This cover closes a therapy cart and forms its push grip; 200 a year. Positions are (along, across) from the cart's middle, the handle at minus; heights are from the floor. The 880 x 380 body ends at 840 by the handle and falls in a wave to 782. A deck, 754 x 310 x 3 with 58 corners, centred at (-39, 0), rests at 871 and must lie sunk against spills. M4 spacers end at 868, at -290, -10 and 290, ±140. A 20 mm steel bow, axis height 853, crosses at -528.5. Under the deck hang, by diameter: 136 at (134, 0); 118 at (-88, ±76); 29 at (-355, 122); 26 at (-355, -68), (-355, -4), (-355, 60); 26 at (226, -40); 14 at (-168, 113); 8 at (-255, 95); screw heads at (-226, 129), (-190, 113); an earth lug at (-290, 0).

A cover almost a metre long, at 200 a year, calls for vacuum forming: 5 mm flame-retardant ABS over one form, then routing and paint. The form's surface is about 1.75 times its plan, so 5 mm sheet thins to the 3 mm drawn, on average, where 3 mm sheet would end at 1.7 mm. The pocket's walls stretch more and come out near 2 mm; the steel bow takes the hand's load there.

The rim stands at 885 mm, so the deck's top lies 11 mm below it and a spill stays on the deck. The recess is wider than the deck by 2 mm a side at its floor and 6 mm a side at the rim. That slope releases the form and leaves a joint for sealant. The recess floor rests on the spacers, with the deck on top, so the screws clamp both.

At the handle I form a pocket, 78 x 250 mm at the rim, with its floor at 832 mm. The lower edge is routed at 840 mm there, so the same cut opens the pocket for the fingers, which then reach the steel bow.

Holes in the recess are wider than what hangs through them, for instance 140 mm round the 136 mm ring; the deck alone does the sealing.

The part in build123d (millimetres):

```python
"""Top cap."""

import math
from types import SimpleNamespace as Sizes
from build123d import *

ARM_X = 134
LARGE = Sizes(
    name="Large", r=58, wall=4, room_r=54, room_end=53, height=137, seam=103, seam_slope=16, blend=5,
    neck_r=57, neck_z=60, seat=64, lip=10, lip_r=55.5, spigot_r=48.5, throat_r=43, band=2, key=3,
    cap_edge=4, cap_screws=4, groove_pitch=7, groove=1.8,
    # Strain-wave gear, size 25, 100:1, with its crossed roller bearing
    screw=4, screws=8, gear_r=55, gear_bolts=50, gear_z=5, gear_end=31, hat=4, out_r=45, out_bolts=38, wave_r=31,
    neck_screw=16, gear_screw=40, flange_screw=16, flange_seat=-4, casing_z=37, ledge_z=49, ledge_r=46, post_r=50,
    # Frameless motor, 48 V 520 W, 1.65 N m, between two 6805 bearings, whose seats (N7) are smaller by grip
    casing_r=45, stator_r=38, air_r=22.5, rotor_r=15, stator_z=43, stator_end=75, casing_end=77, plate_end=86,
    bearing="6805", shaft_r=12.5, inner_r=14.4, bearing_r=18.5, grip=0.01, bearing_w=7, bore_r=9.5, tube_r=8.5, tube_wall=1, steady="6703", steady_r=11.5,
    # Brake, encoder rings and drive board
    brake_r=32, brake_bolts=27, hub_r=18, lead_r=34.5, brake_end=99, brake_screw=20, ring_r=22.5, track_r=17, ring_end=110.5,
    board_z=112, board_r=46, board_bolts=41.5, board_screws=4, small_screw=3, plate_screw=16, spacer_flats=5,
    # The board's sockets: the plug, where its lead turns down, the way that it leaves
    sockets={"Tube power": ("Power plug", (-2, -1.5), 270, 2.5), "Tube signal": ("Signal plug", (2, 1.5), 90, 3), "Wrist power": ("Wrist plug", (-2, -1.5), 0, 1.5),
             "Neck power": ("Power plug", (50, 2.5), 325, 2), "Neck signal": ("Signal plug", (50, -4.5), 10, 3),
             "Motor": ("Large phase plug", (-48, -13), 233, 3), "Brake": ("Brake plug", (-17, -46.5), 250, 3)},
    # Rated is what the motor gives through a gear of 70 % efficiency; the gear bears 140 N m on average and 204 at peak.
    rated=115, peak=150, watts=520, hold=2, gear_size=25, grams=Sizes(case=560, out=620, wave=170, stator=640, rotor=235, brake=300, hub=50))
HOSE_D = 19
BODY_L = 880
BODY_W = 380
CAP_LOW, CAP_HIGH, CAP_TOP, CAP_T, CAP_EDGE = 782, 840, 885, 3, 8
WAVE = [(-250, CAP_HIGH), (-140, 835), (-15, 813), (70, 794), (135, 786), (260, CAP_LOW)]  # lower edge of the top cap
CAP_SIDE, CAP_NOSE, CAP_TAIL = (194.5, 5.5, 11, 4), (442, 26, 54, 2.2), (558, 10, 10, 4)  # reach at the lower edge, lean, crown, its power
CAP_CORNERS, TAIL_CORNER = (94, 80), 22  # radii at the lower edge and at the top; the handle's are so much larger
DECK_Z, DECK_T, DECK_X, DECK_W, DECK_R, RECESS_GROW = 874, 3, (-416, 338), 310, 58, (2, 6)  # the recess is so much wider, at its floor and at its rim
GRIP_X, GRIP_W, GRIP_R = (-519, -441), 250, 38
CUP_X = -88
CUP_Y = 76
CUP_R = 59
BUTTON_X, BUTTON_YS, STOP_Y = -355, (-68, -4, 60), 122  # start, reset, brake release; stop
HOSE_PORT, LEAD_PORT = (226, -40), (-168, 113)  # the second is for the tablet's lead
DRAIN_AT = (-255, 95)
DRAIN_D = 8
FOOT_SEAL = (113.5, 136)
STAND_AT = (-208, 121)
STAND_TURN = 155
RAIL_Y = 140
CAP_POST_XS = (-290, -10, 290)
GROMMET_WALL = 2.5
DECK_EARTH = (-290, 0)
STUD_D = 5
DOWN = (Align.CENTER, Align.CENTER, Align.MAX)
CLEAR = {2: 2.4, 2.5: 2.9, 3: 3.4, 4: 4.5, 5: 5.5, 6: 6.6, 8: 9, 12: 13}  # clearance holes
FLIP = Rot(X=180)


def contour(corners):
    """The points of an outline. A corner's third number is a chamfer or, if negative, a radius; an arc is (its end, a point half way)."""
    path = []
    for k, (x, y, *edge) in enumerate(corners):
        if not edge or not edge[0]:
            path.append(((x, y), None))
            continue
        corner = Vector(x, y)
        back, on = ((Vector(*corners[n % len(corners)][:2]) - corner).normalized() for n in (k - 1, k + 1))
        half = math.acos(back.dot(on)) / 2
        leg = edge[0] if edge[0] > 0 else -edge[0] / math.tan(half)
        middle = corner - (back + on).normalized() * edge[0] * (1 / math.sin(half) - 1)
        path += [(tuple(corner + back * leg)[:2], None), (tuple(corner + on * leg)[:2], tuple(middle)[:2] if edge[0] < 0 else None)]
    return path


def outline(corners, plane=Plane.XZ):
    """A sketch through the corners; in the XZ plane it is the half section of a turned piece."""
    path = contour(corners)
    with BuildSketch(plane) as sketch:
        with BuildLine():
            for (start, _), (end, middle) in zip(path[-1:] + path, path):
                if math.dist(start, end) > 1e-6:
                    ThreePointArc(start, middle, end) if middle else Line(start, end)
        make_face()
    return sketch.sketch


def drill(places, d, depth):
    """Holes of one size, each running down its place's z."""
    with Locations(*places):
        Cylinder(d / 2, depth, align=DOWN, mode=Mode.SUBTRACT)


def on_level(z, spots, below=False):
    return [Pos(x, y, z) * (FLIP if below else Pos()) for x, y in spots]


def slab(x, width, r, z, grow=0):
    """A rounded rectangle from x[0] to x[1]."""
    with BuildSketch(Plane.XY.offset(z)) as plan, Locations((sum(x) / 2, 0)):
        RectangleRounded(x[1] - x[0] + 2 * grow, width + 2 * grow, r + grow)
    return plan.sketch


def cap_reach(profile, z, inset=0):
    """How far a wall of the top cap reaches at height z, and its slope there."""
    reach, lean, crown, power = profile
    rise = CAP_TOP - CAP_LOW
    u = (z - CAP_LOW) / rise
    slope = (lean + crown * power * max(u + inset / 4 / rise, 0) ** (power - 1)) / rise
    return reach - lean * u - crown * max(u, 0) ** power - inset * math.hypot(1, slope), slope


def cap_section(z, inset):
    (side, side_slope), shrink = cap_reach(CAP_SIDE, z, inset), (CAP_CORNERS[0] - CAP_CORNERS[1]) / (CAP_TOP - CAP_LOW)
    ends = []
    for way, profile in ((1, CAP_NOSE), (-1, CAP_TAIL)):
        reach, slope = cap_reach(profile, z, inset)
        diagonal = (slope + side_slope) / math.sqrt(2) - (math.sqrt(2) - 1) * shrink
        less = ((math.hypot(1, slope) + math.hypot(1, side_slope)) / math.sqrt(2) - math.hypot(1, diagonal)) / (math.sqrt(2) - 1)
        r = CAP_CORNERS[0] + TAIL_CORNER * (way < 0) - shrink * (z - CAP_LOW) - inset * less
        ends += [(way * reach, -way * side, -r), (way * reach, way * side, -r)]
    return outline(ends, Plane.XY.offset(z))


def cap_form(inset=0, low=CAP_LOW - 10):
    """The top cap as a solid, or with inset the form inside it: crowned skirt, recess for the deck, pocket of the handle."""
    top, floor, edge = CAP_TOP - inset, DECK_Z - DECK_T - inset, CAP_EDGE - inset
    with BuildPart() as form:
        loft([cap_section(low + (top - low) * k / 7, inset) for k in range(8)])
        loft([slab(DECK_X, DECK_W, DECK_R, floor, RECESS_GROW[0] + inset * 0.8), slab(DECK_X, DECK_W, DECK_R, top, RECESS_GROW[1] + inset * 0.8)], mode=Mode.SUBTRACT)
        loft([slab(GRIP_X, GRIP_W, GRIP_R, CAP_HIGH - 8 - inset, inset * 0.85 - 9), slab(GRIP_X, GRIP_W, GRIP_R, top, inset * 0.85)], mode=Mode.SUBTRACT)
        fillet(form.faces().filter_by(Plane.XY).sort_by(Axis.Z)[-1].edges(), edge)
    return form.part


def wave(drop=0):
    """The top cap's lower edge, seen from the side."""
    return Edge.make_spline([(x, z - drop) for x, z in WAVE], tangents=[(1, 0), (1, 0)])


def under_wave(drop=0):
    """All that lies below the top cap's lower edge."""
    with BuildSketch(Plane.XZ) as side:
        with BuildLine():
            add(wave(drop))
            Polyline((WAVE[-1][0], CAP_LOW - drop), (BODY_L, CAP_LOW - drop), (BODY_L, 0), (-BODY_L, 0), (-BODY_L, CAP_HIGH - drop), (WAVE[0][0], CAP_HIGH - drop))
        make_face()
    return side.sketch


CAP_POSTS = [(x, y) for x in CAP_POST_XS for y in (-RAIL_Y, RAIL_Y)]
STAND = Pos(*STAND_AT, DECK_Z) * Rot(Z=STAND_TURN)
STAND_SCREWS = [(x, 0) for x in (-20, 20)]
LEAD_HOLE = 12
HOSE_HOLE = HOSE_D + 2 * GROMMET_WALL


def deck_holes():
    """Where something passes the deck: its middle, the hole in the deck, and the wider one in the top cap below."""
    return [((ARM_X, 0), 2 * LARGE.r, FOOT_SEAL[1] + 4), (DRAIN_AT, DRAIN_D, 18), (HOSE_PORT, HOSE_HOLE, HOSE_HOLE + 6), ((BUTTON_X, STOP_Y), 22.3, 34), (LEAD_PORT, LEAD_HOLE, 18), (DECK_EARTH, STUD_D, 36),
            *[((CUP_X, y), 2 * (CUP_R + CUP_BEND), 2 * (CUP_R + CUP_BEND) + 4) for y in (-CUP_Y, CUP_Y)], *[((BUTTON_X, y), 19.3, 30) for y in BUTTON_YS],
            *[(tuple((STAND * Pos(*spot)).position)[:2], CLEAR[3], 12) for spot in STAND_SCREWS]]


CUP_BEND = 3

with BuildPart() as piece:
    add(cap_form())
    add(cap_form(CAP_T, CAP_LOW - 12), mode=Mode.SUBTRACT)
    extrude(under_wave(), BODY_W, both=True, mode=Mode.SUBTRACT)
    for spot, _, d in deck_holes():
        drill(on_level(DECK_Z, [spot]), d, 10)
    drill(on_level(DECK_Z, CAP_POSTS), CLEAR[4], 10)

result = piece.part
```
